At each end of its swing a robot arm meets a fixed steel pin, 6 mm thick, and needs something soft between. The pin runs in an arc groove in the arm's underside, with a mean radius of 31.5 mm, 7 wide, 7.5 deep and round at its ends. A flat face 1 mm below the groove's mouth closes it. Up to 60 degrees of the arc is free for each of the two cushions. The drive can press the pin on with 23 N m, which is 730 N at that radius. The room is clean, at 15 to 35 °C, and 600 are needed a year.

Length gives the stop its travel. The cushion fills 40 degrees of the arc, 22 mm along its middle, plus a round end that fits the groove's. The other end is cut flat and square for the pin.

It is as wide as the groove, 7 mm, so the walls guide it and it can't buckle. At 8 mm it stands 0.5 mm out of the groove, and the face below, another 0.5 mm away, shuts it in. It can swell into that last gap, which lets it shorten by about 6%, or 1.4 mm. Its flat end also flows round the front of the pin, which lets the pin in by about 1 mm more. After some 2.4 mm it turns hard.

The full 730 N on 7 x 8 mm is 13 MPa on average. That asks for a hard urethane, 95 Shore A, instead of soft rubber.

The outline is the same through its height, so a water jet cuts it from sheet with no mould. A laser would char urethane this thick, leave soot on it and give off poisonous fumes. Turned over, the same piece fits the other end of the groove, where it is bonded in.

CAD program (CadQuery, mm):

```python
"""Reach bumper. Lies in an end of the groove, shut in by the flat face below it; the pin meets its flat end. Drawn about the centre of the groove's arc."""

import math
import cadquery as cq


def polar(r, angle, about=(0, 0)):
    return about[0] + r * math.cos(math.radians(angle)), about[1] + r * math.sin(math.radians(angle))


REACH_STOP_R = 31.5
STOP_GROOVE_W = 7
BUMPER_H = 8
BUMPER_ANGLE = 40

inner_r = REACH_STOP_R - STOP_GROOVE_W / 2
outer_r = REACH_STOP_R + STOP_GROOVE_W / 2
round_end = polar(STOP_GROOVE_W / 2, BUMPER_ANGLE + 90, about=polar(REACH_STOP_R, BUMPER_ANGLE))

bumper = (
    cq.Workplane("XY")
    .moveTo(outer_r, 0)
    .threePointArc(polar(outer_r, BUMPER_ANGLE / 2), polar(outer_r, BUMPER_ANGLE))
    .threePointArc(round_end, polar(inner_r, BUMPER_ANGLE))
    .threePointArc(polar(inner_r, BUMPER_ANGLE / 2), (inner_r, 0))
    .close()
    .extrude(BUMPER_H)
)

result = bumper
```
